Please design the plate that lifts a wafer robot's turning column. Positions are from the lift axis, heights from the plate's top face.

- Column: two bearings, 85 mm outside, on the axis from -19 to +11 mm; a screwed ring clamps them from above.
- Guides: two flanged ball bushes, 28 mm, on fixed rods at radius 70, at 55 and 125 degrees.
- Drive hubs: 42 mm bearings from -19 to 0, radius 70, at -37 and -143 degrees.
- Belt tensioners: 12 mm shafts at x ±64.8, y -13.5.
- Lift yoke: meets the underside at -21, with M5 threads at x 0, y ±58 and 3 mm dowels at x 7.5, y ±58.
- Upper limit switch: tripped by a 2 mm pin at x -6, y 76, which stands 8 mm above the plate.
- Cable loop: two clips on M4 screws in the plate's rim, one at the back at x 22, one facing 45 degrees beside the first rod.
- Fixed 42 mm motors stand at radius 89.8, at 12, 168 and -90 degrees. A pulley's rim turns below -22.5.

The yoke pushes with 480 N at peak; the arm tilts the column with 7 N m. Static must drain through the plate to an earth wire. 400 a year.

Rods, column and drive hubs must stay parallel over the whole lift, or the carriage binds. So one plate holds them all, and its seats are bored in one set-up. It is milled from 6061-T6, as every gram here is lifted, and left without anodising so that it conducts to the earth wire's thread.

The plate is 21 mm thick. Round the column a 102 mm hub rises 8.2 mm further. The upper bearing still stands 2.8 mm proud, so the clamp ring reaches it. Ledges 2 mm thick carry the column's and drive hubs' bearings from below.

One bush has a 28 mm bore and places the carriage. The other has 28.3 mm, so its bush finds its own place on the second rod before it is screwed tight.

The outline runs 25 mm outside the four outer centres, which leaves 4 mm of wall round the drive hubs and 1.7 mm of air to the motor at -90 degrees. Round the other two motors I cut bays of 27.5 mm radius, 6.5 mm clear.

The part in FreeCAD (millimetres):

```python
"""Carriage. Its underside lies at z = 0 and its top face, the brief's datum for heights, at z = 21. The quills are the brief's drive hubs."""

import FreeCAD as App
import Part
from FreeCAD import Vector
import math

CLEAR = {2: 2.4, 2.5: 2.9, 3: 3.4, 4: 4.5, 5: 5.5, 6: 6.6, 8: 9}
COUNTERBORE = {2: 4.2, 2.5: 5, 3: 6, 4: 8, 5: 10, 6: 12, 8: 15}
SINK = {3: 3, 4: 4.5, 5: 5.5, 6: 6.5, 8: 10}  # depth of the counterbore
BEARINGS = {"607": (7, 19, 6), "608": (8, 22, 7), "7000": (10, 26, 8), "71801": (12, 21, 5), "6806": (30, 42, 7), "6808": (40, 52, 7), "71813": (65, 85, 10),
            "9008": (90, 106, 8)}
TAKE_UP = 0.8  # gap under each clamp of a bearing pair, whose two rings together may be 0.5 short
PIN_SEAT = {3: 2.98, 4: 3.98}  # reamers for the holes in which dowels stay
BELT_PITCH, BELT_BACK = 3, 0.8  # GT3 3MGT, the positioning profile
SPLINE_R, SPLINE_ANGLE = 70, {"theta": -37, "reach": -143}
ROD_R = 70
ROD_ANGLES = (55, 125)
BUSH_FLOAT = 0.3
BUSH_D = 28
BUSH_FLANGE_D = 48
BUSH_PCD = 38
TEETH = {"motor": 18, "lift": 45, "driven": 72, "spline": 32, "shaft": 96, "shoulder": 56, "elbow": 28, "post": 22, "wrist": 44}
BELT_TEETH = {"lift": 92, "motor": 94, "shaft": 116, "inner": 126, "outer": 118}
YOKE_END = 63
YOKE_LEG = 10
YOKE_DOWEL = 7.5
YOKE_BOLT = YOKE_END - YOKE_LEG / 2
CARRIAGE_Z = 97
CARRIAGE_T = 21
CARRIAGE_EAR = 25
HUB_D = 102
CLAMP_PCD = 93.5
CLAMP_SKIRT = 2
CARRIAGE_TOP = CARRIAGE_Z + CARRIAGE_T
CARRIAGE_BORE, CARRIAGE_BAY_R, CARRIAGE_CLIP_H, CARRIAGE_CLIP_X, CLIP_FLAT_R, CLIP_FLAT_ANGLE = 80, 27.5, 5.5, 22, 24, 45
QUILL_BEARING_Z = (99, 111)
QUILL_SPACER_L = 5
QUILL_LIP_D = 38
QUILL_LOCK_ANGLE = {"theta": -60, "reach": -120}
QUILL_LOCK_Z = QUILL_BEARING_Z[1] - QUILL_SPACER_L / 2
TENSION_ANGLE, ECCENTRIC_D, ECCENTRIC_WAIST, ECCENTRIC_LOCK_H = {"theta": -10, "reach": -170}, 12, (11, 5), 10.5
THETA_BEARING_Z = (99, 119)
CLAMP_Z = THETA_BEARING_Z[1] + BEARINGS["71813"][2]
LIMIT_PIN = (-6, 76)
IDLER_D = 28  # the belts ask for 25 or more on their backs
IDLER_THROW = 2
CARRIAGE_BOND_H = 15  # a wire earths the carriage to the rear post
UP, DOWN = (0, 0, 1), (0, 0, -1)


def polar(r, angle):
    return r * math.cos(math.radians(angle)), r * math.sin(math.radians(angle))


def towards(start, end):
    return math.degrees(math.atan2(end[1] - start[1], end[0] - start[0]))


def ring(pcd, count, start=0, centre=(0, 0)):
    """The points of a bolt circle."""
    return [(centre[0] + x, centre[1] + y) for x, y in (polar(pcd / 2, start + k * 360 / count) for k in range(count))]


def solve(f, low, high):
    for _ in range(50):
        middle = (low + high) / 2
        low, high = (middle, high) if f(middle) * f(low) > 0 else (low, middle)
    return low


def pitch_r(pulley):
    return TEETH[pulley] * BELT_PITCH / math.tau


class BeltPath:
    """A belt's pitch line, anticlockwise round wheels (x, y, radius); an idler on the belt's back has a negative radius."""

    def __init__(self, wheels):
        runs = []
        for (x0, y0, r0), (x1, y1, r1) in zip(wheels, wheels[1:] + wheels[:1]):
            span = math.hypot(x1 - x0, y1 - y0)
            lean = math.asin((r0 - r1) / span)
            runs.append((math.atan2(y1 - y0, x1 - x0) + lean, span * math.cos(lean)))
        self.length = 0
        for k, (x, y, r) in enumerate(wheels):
            wrap = abs(r) * (math.copysign(1, r) * (runs[k][0] - runs[k - 1][0]) % math.tau)
            self.length += wrap + runs[k][1]


def centres(belt, large, small):
    return solve(lambda c: BeltPath([(0, 0, pitch_r(large)), (c, 0, pitch_r(small))]).length - BELT_TEETH[belt] * BELT_PITCH, 50, 150)


def tensioner(axis):
    """The place of the idler that tightens the belt from a spline pulley to the column or the reach shaft."""
    def wheels(r):
        others = [(*SPLINE[axis], pitch_r("spline")), (*polar(r, TENSION_ANGLE[axis]), -IDLER_D / 2 - BELT_BACK)]
        return [(*CENTRE, pitch_r("shaft")), *others[::SIDE[axis]]]
    r = solve(lambda r: BeltPath(wheels(r)).length - BELT_TEETH["shaft"] * BELT_PITCH, 62, 72)
    return polar(r, TENSION_ANGLE[axis])


CENTRE = (0, 0)
SIDE = {"theta": 1, "reach": -1}
RODS = [polar(ROD_R, a) for a in ROD_ANGLES]
MOTOR_R = centres("lift", "lift", "motor")
SPLINE = {axis: polar(SPLINE_R, a) for axis, a in SPLINE_ANGLE.items()}
MOTOR_SPREAD = math.degrees(math.acos((MOTOR_R ** 2 + SPLINE_R ** 2 - centres("motor", "driven", "motor") ** 2) / (2 * MOTOR_R * SPLINE_R)))
MOTOR = {"theta": polar(MOTOR_R, SPLINE_ANGLE["theta"] + MOTOR_SPREAD), "reach": polar(MOTOR_R, SPLINE_ANGLE["reach"] - MOTOR_SPREAD)}
TENSIONER = {axis: tensioner(axis) for axis in SIDE}
ECCENTRIC = {axis: ring(2 * IDLER_THROW, 1, TENSION_ANGLE[axis] - 90 * SIDE[axis], xy)[0] for axis, xy in TENSIONER.items()}


def bore(start, way, d, depth):
    return Part.makeCylinder(d / 2, depth, Vector(*start), Vector(*way))


def drill(points, z, d, depth, way=DOWN):
    return [bore((x, y, z), way, d, depth) for x, y in points]


def counterbore(points, z, m, sink, depth, way=DOWN):
    return drill(points, z, CLEAR[m], depth, way) + drill(points, z, COUNTERBORE[m], sink, way)


CLAMP_SCREWS = ring(CLAMP_PCD, 4)
BUSH_SCREWS = [p for xy in RODS for p in ring(BUSH_PCD, 4, 0, xy)]
YOKE_BOLTS = [(0, YOKE_BOLT), (0, -YOKE_BOLT)]
YOKE_DOWELS = [(YOKE_DOWEL, YOKE_BOLT), (YOKE_DOWEL, -YOKE_BOLT)]
ECCENTRIC_LOCK = {axis: towards(xy, MOTOR[axis]) for axis, xy in ECCENTRIC.items()}  # from the screw's tip outward
CARRIAGE_BACK = RODS[0][1] + CARRIAGE_EAR
CARRIAGE_CLIPS = [((CARRIAGE_CLIP_X, CARRIAGE_BACK), 90), (ring(2 * CLIP_FLAT_R, 1, CLIP_FLAT_ANGLE, RODS[0])[0], CLIP_FLAT_ANGLE)]  # screw, way it faces

hub, stations = CLAMP_Z - CLAMP_SKIRT - TAKE_UP - CARRIAGE_Z, [SPLINE["reach"], SPLINE["theta"], *RODS]

outline = Part.makePolygon([Vector(x, y, 0) for x, y in stations + stations[:1]])
carriage = Part.Face(outline).makeOffset2D(CARRIAGE_EAR).extrude(Vector(0, 0, CARRIAGE_T))
for bay in drill(MOTOR.values(), 0, 2 * CARRIAGE_BAY_R, CARRIAGE_T, UP):
    carriage = carriage.cut(bay)
# seat of the cable loop's clip
seat = Part.makeBox(5, CARRIAGE_EAR, CARRIAGE_T, Vector(0, -CARRIAGE_EAR / 2, 0))
seat.rotate(Vector(0, 0, 0), Vector(0, 0, 1), CLIP_FLAT_ANGLE)
seat.translate(Vector(*CARRIAGE_CLIPS[1][0], 0))
carriage = carriage.cut(seat)
carriage = carriage.fuse(Part.makeCylinder(HUB_D / 2, hub)).removeSplitter()

holes = drill(stations, CARRIAGE_T, BUSH_FLANGE_D + 1, hub, UP)
holes += drill([CENTRE], hub, BEARINGS["71813"][1], hub - (THETA_BEARING_Z[0] - CARRIAGE_Z))
holes += drill([CENTRE], hub, CARRIAGE_BORE, hub)
holes += drill(CLAMP_SCREWS, hub, 3, 9)
holes += drill(RODS[:1], hub, BUSH_D, hub)
holes += drill(RODS[1:], hub, BUSH_D + BUSH_FLOAT, hub)
holes += drill(SPLINE.values(), CARRIAGE_T, BEARINGS["6806"][1], CARRIAGE_TOP - QUILL_BEARING_Z[0])
holes += drill(SPLINE.values(), CARRIAGE_T, QUILL_LIP_D, CARRIAGE_T)
for axis, angle in QUILL_LOCK_ANGLE.items():  # a screw on the outer spacer keeps each quill in its seat
    holes.append(bore((*SPLINE[axis], QUILL_LOCK_Z - CARRIAGE_Z), (*polar(1, angle), 0), 3, CARRIAGE_EAR + 1))
holes += drill(ECCENTRIC.values(), CARRIAGE_T, ECCENTRIC_D, CARRIAGE_T)
for axis, angle in ECCENTRIC_LOCK.items():
    tip = ring(ECCENTRIC_WAIST[0], 1, angle, ECCENTRIC[axis])[0]
    holes.append(bore((*tip, ECCENTRIC_LOCK_H), (*polar(1, angle), 0), 4, 8))
holes += drill([LIMIT_PIN], CARRIAGE_T, 2, 8.5)
holes += drill(BUSH_SCREWS, CARRIAGE_T, 4, 11)
holes += counterbore(YOKE_BOLTS, CARRIAGE_T, 5, SINK[5], CARRIAGE_T)
holes += drill(YOKE_DOWELS, 0, PIN_SEAT[3], 8, UP)
for xy, angle in CARRIAGE_CLIPS:
    holes.append(bore((*xy, CARRIAGE_CLIP_H), (*polar(-1, angle), 0), 4, 7.5))
holes.append(bore((0, CARRIAGE_BACK, CARRIAGE_BOND_H), (0, -1, 0), 4, 10))

for hole in holes:
    carriage = carriage.cut(hole)

result = carriage.removeSplitter()
Part.show(result)
```
